Three wires leave a servo's housing side by side and get tugged and bent whenever the car is worked on. This part guards them at the exit, and keeps dust and splashes out there.

- Wires: three, 1.4 mm diameter, touching, in one flat row.
- Exit: a notch 5.6 mm wide and 2.8 mm high in a 0.9 mm wall. It is open at the top until the next housing section closes it. The wires' centre line is the notch's centre.
- Inside: a circuit board begins 1.4 mm behind the wall.
- Outside: up to 8 mm from the wall is free, and 2.8 mm above and below the centre line.
- A pull on the lead must not reach the solder joints, and the lead must not kink at the wall.
- It is laid in with the wires already through it.
- 20,000 a year.

A soft part can do three jobs here: seal, grip and bend. I mould it straight onto the three wires, in a TPE that bonds to their insulation: a TPU, for which the lead is ordered with PVC insulation.

The neck in the notch is 0.12 mm oversize on every side, 5.84 × 3.04 mm. When the housing closes it is squeezed, which fills the notch. 0.12 mm of a 0.82 mm wall is 15%, or about 3 MPa in the TPE of 20 MPa chosen below; on the 5 mm² of the notch's floor that is 15 N, which the housing's screws close easily.

The squeeze alone wouldn't hold the wires. In a loose part of soft TPE, 5 MPa, it comes to about 0.7 MPa; on the 9 mm² round the wires in the notch, with a friction of 0.5, that holds about 3 N. A hand tugs harder, and the pull would reach the solder joints. Moulded on, the part grips the wires over its whole 8.3 mm, and a tug of 20 N puts only 0.2 MPa on the 110 mm² of bond. It also fills the gaps between the round wires, which one flat way for all three would leave open to splashes.

The barb behind the wall then takes the tug. Its two ears have 5.5 mm² at the root, so 20 N is 3.7 MPa in shear; a TPE of 5 MPa, with a shear modulus of 1.7 MPa, would fold there and slip out through the notch. So the grade is a harder one, about 90 Shore A or 20 MPa, in which the ears give by some 0.5 mm. The wires need 1 mm of slack between the barb and their solder joints, so that this give doesn't pull on the joints. A 1.4 mm wire needs room to bow for that, so I ask the board's designer to set the joints 4 mm behind the barb, as plated holes that the wires enter from above, with 6 mm of each wire between barb and board, arched 1.5 mm up.

A barb 7.6 mm wide stands behind the wall and a collar of 6.6 × 3.8 mm in front, so in the harder TPE it can't be pulled out or pushed in by hand. The barb is 0.9 mm long, which leaves about 0.5 mm to the board.

Outside, a sleeve of 5.6 × 2.8 mm runs on to 6.5 mm from the wall, so the lead bends over that length and not at the edge. The harder TPE is still soft enough for this up and down, where 5 N at the tip bends it by 20 to 30°. Sideways, along the row of wires, it is four times as stiff and gives only 4 to 7°. A sharp bend that way falls on the wires at the tip, 6.5 mm clear of the wall, and can still kink them there. The notch is open at the top, so the part drops in sideways and the barb needn't pass through it.

The model, in FreeCAD, is the moulded TPE without its wires:

```python
"""Strain relief, moulded onto the lead's three wires in TPU of 90 Shore A, which bonds to their PVC. X runs outward along the wires from the middle of the housing; the wall's outer face is at x = 20.13. z = 0 is the wires' centre line."""

import FreeCAD as App
import Part
from FreeCAD import Vector
from math import radians, sqrt, tan

LENGTH = 40.5
DRAFT = 1.0
LOW_SEAM, HIGH_SEAM = 4.2, 11.2
COVER_WALL = 0.9
WIRE_D = 1.4
RELIEF_W, RELIEF_H, RELIEF_TIP = 5.6, 2.8, 26.6
RELIEF_COLLAR_W, RELIEF_COLLAR_H, RELIEF_COLLAR_END = 6.6, 3.8, 21.7
RELIEF_BARB_W, RELIEF_BARB_L = 7.6, 0.9
RELIEF_SQUEEZE = 0.12  # of the neck's wall of 0.8, so that it fills the notch of the closed case


def lean(height):
    """What the draft takes off a wall over this height."""
    return height * tan(radians(DRAFT))


BAND_INSET = lean(HIGH_SEAM - LOW_SEAM)
RELIEF_BARB_END = LENGTH / 2 - BAND_INSET - COVER_WALL - 0.05


def block(start, end, width, height, radius=0):
    """A bar along X, centred on the wires, with its long edges rounded."""
    bar = Part.makeBox(end - start, width, height, Vector(start, -width / 2, -height / 2))
    if radius:
        bar = bar.makeFillet(radius, [e for e in bar.Edges if e.BoundBox.XLength > 0.1])
    return bar


def wire_room(start, end):
    """The room of the three wires."""
    r = WIRE_D / 2 + 0.01  # a touch over, so that the holes run together where the wires touch
    y = WIRE_D / 2
    z = sqrt(r**2 - y**2)
    side = WIRE_D + r
    arcs = [
        Part.Arc(Vector(start, -y, z), Vector(start, -side, 0), Vector(start, -y, -z)),
        Part.Arc(Vector(start, -y, -z), Vector(start, 0, -r), Vector(start, y, -z)),
        Part.Arc(Vector(start, y, -z), Vector(start, side, 0), Vector(start, y, z)),
        Part.Arc(Vector(start, y, z), Vector(start, 0, r), Vector(start, -y, z)),
    ]
    profile = Part.Face(Part.Wire([arc.toShape() for arc in arcs]))
    return profile.extrude(Vector(end - start, 0, 0))


def make_strain_relief():
    collar, heel = LENGTH / 2 - BAND_INSET, RELIEF_BARB_END - RELIEF_BARB_L
    relief = block(collar, RELIEF_TIP, RELIEF_W, RELIEF_H, 0.7)
    relief = relief.fuse(block(collar, RELIEF_COLLAR_END, RELIEF_COLLAR_W, RELIEF_COLLAR_H, 0.6))
    # neck and barb
    relief = relief.fuse(block(heel, collar, RELIEF_W + 2 * RELIEF_SQUEEZE, RELIEF_H + 2 * RELIEF_SQUEEZE))
    relief = relief.fuse(block(heel, RELIEF_BARB_END, RELIEF_BARB_W, RELIEF_H + 2 * RELIEF_SQUEEZE))
    relief = relief.removeSplitter()
    return relief.cut(wire_room(heel, RELIEF_TIP))


result = make_strain_relief()
Part.show(result)
```
